Design the joint between a drone's leg tube and the skid tube that it stands on.

Take the crossing of the two tube axes as datum. They cross at 90°.

- Skid: 16 mm tube, passing straight through, with a 3.4 mm cross-hole at the datum.
- Leg: 22 mm tube, its end 11 mm above the datum, with a 3.4 mm cross-hole 29 mm above the datum. Both cross-holes are square to both tubes.
- M3 × 30 screws with lock nuts go through the holes.
- The leg leans 12.5° from upright. Rubber balls on the skid's ends hold its axis 18 mm above the ground, and only they may touch it.

In a hard landing, 252 N acts on one end of the skid, 226 mm from the datum. Expect mud and wet grass. The yearly need is 300.

The load to design for is 252 N × 226 mm = 57 N m, which tries to rock the leg tube in its socket. I make the socket 36 mm deep. With the reactions about 24 mm apart, each is some 2.4 kN, spread along the tube's wall and not left to one screw.

The body is turned from 28 mm 6061 bar. Its bore is 22.1 mm, which leaves 0.05 mm all round for glue. A web of almost 3 mm separates the bore's floor from the 16.1 mm cross-hole for the skid.

Two milled flats, 25 mm apart, seat the screw heads and nuts and suit a 30 mm screw. Below the skid the body ends 10.5 mm from its axis, and the corners are rounded to 8 mm. With the leg leaning 12.5°, the lowest point is 11.4 mm below the axis, so the metal clears the ground by 6.6 mm.

CAD program (OpenSCAD, mm):

```openscad
// Tee.

$fn = 96;

CLEAR = 3.4;  // M3
LEAD_IN = 0.4;
GLUE_GAP = 0.1;
STRUT_D = 22;
SKID_D = 16;
TEE_D = 28;
TEE_BELOW = 10.5;
TEE_ABOVE = 47;
TEE_SEAT = 11;
TEE_BOLT = 29;
TEE_FLATS = 25;
TEE_ROUND = 8;

// Revolves (diameter, place along the axis) points about z.
module turned(profile) {
    rotate_extrude()
        polygon([for (p = profile) [p[0] / 2, p[1]]]);
}

TEE_PROFILE = [
    [TEE_D, -TEE_BELOW],
    [TEE_D, TEE_ABOVE - 1],
    [TEE_D - 2, TEE_ABOVE]
];
TEE_INSIDE = [
    [STRUT_D + GLUE_GAP + 2 * LEAD_IN, TEE_ABOVE],
    [STRUT_D + GLUE_GAP, TEE_ABOVE - LEAD_IN],
    [STRUT_D + GLUE_GAP, TEE_SEAT]
];

difference() {
    intersection() {
        turned(concat([[0, -TEE_BELOW]], TEE_PROFILE, TEE_INSIDE, [[0, TEE_SEAT]]));

        // flats for the bolts, rounded below the skid to stay clear of the ground
        rotate([90, 0, 0])
            linear_extrude(2 * TEE_D, center = true)
                offset(r = TEE_ROUND) offset(delta = -TEE_ROUND)
                    translate([-TEE_FLATS / 2, -TEE_BELOW])
                        square([TEE_FLATS, 2 * TEE_ABOVE]);
    }

    // skid
    rotate([90, 0, 0])
        cylinder(d = SKID_D + GLUE_GAP, h = 2 * TEE_D, center = true);

    // bolts
    for (z = [0, TEE_BOLT])
        translate([0, 0, z])
            rotate([0, 90, 0])
                cylinder(d = CLEAR, h = 2 * TEE_D, center = true);
}
```
